A toy dog barks when its nodding head squeezes this air pump against a fixed post and blows through a reed. At rest the post's flat face, 10 mm wide, stands 20 mm from a seat in the head with a 12.8 mm hole; the reed comes in a plug 12 mm in diameter and 7 mm long that has to sit airtight beyond that seat, and 28 mm across is free between the two. The head tilts 9° about a pivot 37.5 mm below, closing the gap by 6 mm some 2.5 times a second; the drive can spare 3 N for it, and 200,000 are needed a year.

With 3 N to spare, the wall must fold rather than stretch. Five folds share the 6 mm, so each closes by 1.2 mm of its 4 mm pitch. The wall is 0.25 mm of LDPE, soft enough for an estimated 2.5 N at full stroke; bending stiffness grows with the cube of the wall, so it can't be much thicker.

The folds run from 17 to 24 mm across. That gives a mean area of about 333 mm² and some 2 cm³ of air a bark, inside the 28 mm that is free.

A closed body with inner folds can't be pulled off a solid core, so it is blow moulded. The open neck is 12.7 mm outside and fits the seat's hole. A blow pin sizes its bore to 11.7 mm, and the 12 mm plug stretches it by 2.6%, which seals and holds the reed without glue.

The model, in CadQuery:

```python
"""Bellows."""

import cadquery as cq

BELLOWS_L = 20
BELLOWS_D = 24
BELLOWS_ROOT_D = 17
FOLDS = 5
FOLD_LAND = 0.8
BELLOWS_WALL = 0.25
BELLOWS_NECK_D = 12.7
BELLOWS_BORE = 11.7
BELLOWS_NECK_L = 7


def bore(d, z0, z1, lead_in=0.3):
    """A through hole about z with a lead-in at each end."""
    r = d / 2
    profile = [(0, z0), (r + lead_in, z0), (r, z0 + lead_in), (r, z1 - lead_in), (r + lead_in, z1), (0, z1)]
    return cq.Workplane("XZ").polyline(profile).close().revolve(360, (0, 0, 0), (0, 1, 0))


def bellows_body(inset=0):
    """Folds from the closed end at z = 0 to the shoulder, then the neck; or the room in the folds."""
    pitch, crest, root, neck = BELLOWS_L / FOLDS, BELLOWS_D / 2, BELLOWS_ROOT_D / 2, BELLOWS_NECK_D / 2
    end, land = BELLOWS_L + BELLOWS_NECK_L, FOLD_LAND / 2
    points = []
    for k in range(FOLDS):
        points += [
            (root, k * pitch + land * bool(k)),
            (crest, (k + 0.5) * pitch - land),
            (crest, (k + 0.5) * pitch + land),
            (root, (k + 1) * pitch - land * (k < FOLDS - 1)),
        ]
    if not inset:
        points += [(neck, BELLOWS_L), (neck, end)]
    # the inner side starts one inset past the axis, so the offset brings it onto the axis
    points = [(-inset, 0), *points, (-inset, points[-1][1])]
    profile = cq.Workplane("XZ").polyline(points).close()
    if inset:
        profile = profile.offset2D(-inset, "arc")
    return profile.revolve(360, (0, 0, 0), (0, 1, 0))


bellows = (
    bellows_body()
    .cut(bellows_body(BELLOWS_WALL))
    .cut(bore(BELLOWS_BORE, BELLOWS_L - 1, BELLOWS_L + BELLOWS_NECK_L, 0.2))
)

result = bellows
```
